In a peristaltic pump, eight stretched tubes hang from a plastic holder that the user lifts in and out. This part is the ledge on which the outlet holder stands, beside the pump's narrow top spine.

- Datum: underside of the spine, at its middle; x along the spine, y toward the holder.
- Spine: aluminium, 15 mm wide, 8 mm thick, free between blocks at x = ±49. It may be tapped from below.
- Holder: 90 mm long, y = 8.5 to 21, its underside level with the datum. It has two 3.3 mm holes, 7 mm deep, at x = ±40, y = 15, by which it must be located.
- Tubes: 3 mm thick, at y = 18.5, x = -32 to 32. They run straight down past the ledge and must not rub.
- Load: about 11 N down at the tubes (8 x 5.7 mm² x 10% stretch x 2.5 MPa).
- The pump's jaw shuts with a wall at y = 20.5, up to 2.3 mm below the datum.
- Leaking buffer or ethanol.
- Build rate: 300 a year.

A flat plate under the spine puts the ledge level with the datum by itself, so no bend is needed. It is laser-cut from 2 mm stainless sheet, 90 x 27.5 mm, and only the pin holes are reamed.

The tubes pull 18.5 mm from the line of the two M3 screws. That is 11 N x 18.5 mm = 0.2 N m, or about 4 MPa across the plate at the screw holes, so 2 mm is ample. Behind the screws the plate reaches to the spine's far edge. It props itself there, and the 7.5 mm of lever keeps the pull on both screws together to about 38 N.

A notch 72 mm long lets the tubes through. It starts at y = 15.5, 1.5 mm short of them. The two ends left standing reach out to y = 20, inside the jaw's wall, and support the holder beyond its outermost tubes.

Two 3 mm pins pressed in at x = ±40 locate the holder. It drops over them and needs no catch, because the tubes pull it down.

CAD program (build123d, mm):

```python
"""Holder seat."""

from build123d import *

PRESS = 0.02
SPINE_HALF = 7.5
LOADER_T = 2
SEAT_EDGE = 20
TUBE_GAP = (36, 15.5)
HOLDER_HALF = 45
HOLDER_PINS = [(-40, 15), (40, 15)]
SEAT_HOLES = [(-30, 0), (30, 0)]
CLEAR = {2.5: 2.9, 3: 3.4, 4: 4.5}
CUT = Mode.SUBTRACT
DOWN = (Align.CENTER, Align.CENTER, Align.MAX)
WAY = {"+X": (1, 0, 0), "-X": (-1, 0, 0), "+Y": (0, 1, 0), "-Y": (0, -1, 0), "+Z": (0, 0, 1), "-Z": (0, 0, -1)}


def on(face, level, points=((0, 0),)):
    """Places on a face that looks that way; points give the other two coordinates in x, y, z order."""
    k = "XYZ".index(face[1])
    return [Plane((*p[:k], level, *p[k:]), (0, 1, 0) if k == 0 else (1, 0, 0), WAY[face]).location for p in points]


def span(a0, a1, b0, b1, r=0, mode=Mode.ADD):
    """A rectangle between limits, in the open sketch."""
    with Locations(((a0 + a1) / 2, (b0 + b1) / 2)):
        if r:
            RectangleRounded(abs(a1 - a0), abs(b1 - b0), r, mode=mode)
        else:
            Rectangle(abs(a1 - a0), abs(b1 - b0), mode=mode)


def holes(places, d, depth):
    with Locations(*places):
        Cylinder(d / 2, depth, align=DOWN, mode=CUT)


with BuildPart() as p:
    with BuildSketch():
        span(-HOLDER_HALF, HOLDER_HALF, -SPINE_HALF, SEAT_EDGE, 1)
        span(-TUBE_GAP[0], TUBE_GAP[0], TUBE_GAP[1], 30, 1, CUT)
    extrude(amount=-LOADER_T)
    holes(on("+Z", 0, SEAT_HOLES), CLEAR[3], LOADER_T)
    holes(on("+Z", 0, HOLDER_PINS), 3 - PRESS, LOADER_T)

result = p.part
```
